When a drone's leg is down, its crank comes to rest against this post, and the leg's return spring hooks on to it as well. The post spans two side plates whose inner faces are 51.2 mm apart. Each is 4 mm thick with a 3.2 mm hole on the post's axis. The crank is 29 mm wide, centred between the plates, and is set to meet a 6 mm diameter. A hard landing presses it on with 180 N. Links and their pins sweep past up to 20.1 mm from the middle, and the spring has to stay outside them. The spring has 0.7 mm wire and pulls 15 N. It works outdoors, and we need 100 a year.

I turn it from 6 mm 303 stainless, since the crank lands on it at every flight and a spring wire works in its groove. Bare steel also needs no coating that would rub off.

The length is exactly the 51.2 mm between the plates, so the post spaces them too, with an M3 thread 7 mm deep in each end. Loaded over the crank's 29 mm, the post bends with 90 N x 18.35 mm = 1.65 N m, or 78 MPa.

The spring's groove is 1.6 mm wide and 4.6 mm in diameter, 2.1 mm from one end. That is 23.5 mm from the middle, clear of the links, and close to the plate, where bending is small. It has to be, because the groove leaves only 0.8 mm of wall over the thread.

CAD program (CadQuery, mm):

```python
"""Stop post."""

import cadquery as cq

PITCH = {3: 0.5}
GEAR_GAP = 51.2
STOP_D = 6
HOOK_IN = 2.1
HOOK_R = 2.3


def tapped(body, face, d, depth):
    """Blind threads, drilled three pitches deeper."""
    body = body.faces(face).workplane(origin=(0, 0, 0)).hole(d, depth)
    return body.faces(face).workplane(origin=(0, 0, 0)).hole(d - PITCH[d], depth + 3 * PITCH[d])


STOP_POST = [(STOP_D / 2, 0), (STOP_D / 2, HOOK_IN - 0.8), (HOOK_R, HOOK_IN - 0.8), (HOOK_R, HOOK_IN + 0.8), (STOP_D / 2, HOOK_IN + 0.8), (STOP_D / 2, GEAR_GAP)]

post = (
    cq.Workplane("XZ")
    .polyline([(0, 0), *STOP_POST, (0, GEAR_GAP)])
    .close()
    .revolve(360, (0, 0), (0, 1))
)
post = tapped(post, "<Z", 3, 7)
post = tapped(post, ">Z", 3, 7)

result = post
```
